Children watch this open gear and count its teeth. It meshes with a 14-finger gear, 36.5 mm away and 3 mm thick, and turns 1.4 times as fast. That gear's tip radius is 24.2 mm; its fingers are 5.1 mm long and 3.9 mm wide at the root.

One design serves two places, each in a 3 mm layer. Datum: gear centre and top face.

Place one: a disc lies on top, riveted on at (0, ±6). Two more rivet heads, 4.8 mm across, stand 0.9 mm down from it at (±6, 0). A 3.8 mm stem passes through the centre. A fixed plate lies 0.2 mm below the gear.

Place two: the gear turns on a fixed 4.7 mm journal. A 5.7 mm flange has its underside 0.6 mm below the top face. The gear is riveted at (0, ±6) to one below.

Rivets need 4 mm holes, counterbored 5 x 0.7 on both faces. Torque reaches 77 mN·m. It runs dry. Yearly need: 40,000.

The speed ratio sets 10 teeth. With a tip radius of 17.7 mm the two gears reach 5.4 mm into each other, enough for rounded fingers that forgive play at the pivot.

Acetal runs without grease and moulds cleanly. The fingers round off toward both faces from the middle plane, where the mould parts. At 77 mN·m a finger takes about 5 N. Even if it were as thin throughout as at its faces, that would be under 15 MPa.

The bore is 4.9 mm, which gives the journal 0.2 mm of play and clears the stem. Its 5.9 mm counterbore is 0.7 mm deep, so the flange has 0.1 mm of float.

Four rivet holes stand 6 mm from the centre. The two at (±6, 0) are sunk 1.0 mm from the top, to swallow the disc's rivet heads. The gate lies in a 0.4 mm dimple on the underside, between two holes, so its stub cannot rub on what lies below.

The part in CadQuery (millimetres):

```python
"""Small gear. The origin is its centre in the middle plane; the top face is at z = 1.5."""

import math
import cadquery as cq

PITCH = 6
T = 3
HOLE = 4
CBORE, CBORE_DEPTH = 5, 0.7
PIVOT_BORE, PIVOT_CBORE = 4.9, 5.9
CROSS = [(PITCH, 0), (0, PITCH), (-PITCH, 0), (0, -PITCH)]
GATE_D, GATE_DEPTH = 3, 0.4  # a dimple keeps a gate's stub under a face that runs or bears
HEAD_TOP = 0.9
SMALL = (10, 17.7)
FINGER, FINGER_W, FINGER_NOSE = 5.1, 3.9, 0.85  # length to the root's curve, width there, radius at the tip
FLANK_ROUND, TIP_ROUND = 1.2, 3.8  # how far flanks and tips would draw back at a rounding of 1; at the faces it is 0.76
HUB_GATE = (5.2, 5.2)


def polar(radius, angle, about=(0, 0)):
    return about[0] + radius * math.cos(math.radians(angle)), about[1] + radius * math.sin(math.radians(angle))


def rivet_holes(body, places, bore=HOLE, cbore=CBORE):
    """Holes counterbored on both faces, through a plate whose middle plane passes through the places."""
    holes = cq.Workplane("XY").pushPoints(places).circle(bore / 2).extrude(T / 2, both=True)
    seats = post(places, cbore, T / 2 - CBORE_DEPTH, T / 2)
    return body.cut(holes).cut(seats).cut(seats.mirror("XY"))


def post(places, d, z0, z1):
    """Round bosses or holes from z0 to z1, d across."""
    return cq.Workplane("XY", origin=(0, 0, z0)).pushPoints(places).circle(d / 2).extrude(z1 - z0)


def gate_dimple(at):
    """Sinks a gate into the bottom face."""
    radius = GATE_D / 2
    top_radius = radius - GATE_DEPTH * math.tan(math.radians(30))
    return cq.Workplane(obj=cq.Solid.makeCone(radius, top_radius, GATE_DEPTH, cq.Vector(*at, -T / 2)))


def finger_outline(teeth, tip, rounding, z):
    """The gear's outline at height z; rounding runs from 0 in the middle plane toward 1 at a face."""
    end, nose, step = tip - TIP_ROUND * rounding, FINGER_NOSE * (1 - rounding / 2), 360 / teeth
    cheek = polar(nose, 58, (end - nose, 0))
    foot = (tip - FINGER - rounding * 0.8, FINGER_W / 2 - FLANK_ROUND * rounding)

    def flipped(p):
        return p[0], -p[1]

    def turned(p, k):
        return polar(math.hypot(*p), math.degrees(math.atan2(p[1], p[0])) + k * step)

    outline = cq.Workplane("XY", origin=(0, 0, z)).moveTo(*flipped(cheek))
    for k in range(teeth):
        outline = (
            outline.threePointArc(turned((end, 0), k), turned(cheek, k))
            .tangentArcPoint(turned(foot, k), relative=False)
            .tangentArcPoint(turned(flipped(foot), k + 1), relative=False)
            .tangentArcPoint(turned(flipped(cheek), k + 1), relative=False)
        )
    return outline.close().val()


def finger_gear(teeth, tip, holes, gate):
    steps = [math.radians(a) for a in range(-76, 77, 19)]
    sections = [finger_outline(teeth, tip, 1 - math.cos(a), T / 2 * math.sin(a) / math.sin(steps[-1])) for a in steps]
    gear = cq.Workplane(obj=cq.Solid.makeLoft(sections))
    gear = rivet_holes(gear, holes)
    gear = rivet_holes(gear, [(0, 0)], PIVOT_BORE, PIVOT_CBORE)
    gear = gear.cut(post(CROSS[::2], CBORE, T / 2 - HEAD_TOP - 0.1, T / 2))  # these two take a rivet's head
    return gear.cut(gate_dimple(gate))


result = finger_gear(*SMALL, CROSS, HUB_GATE)
```
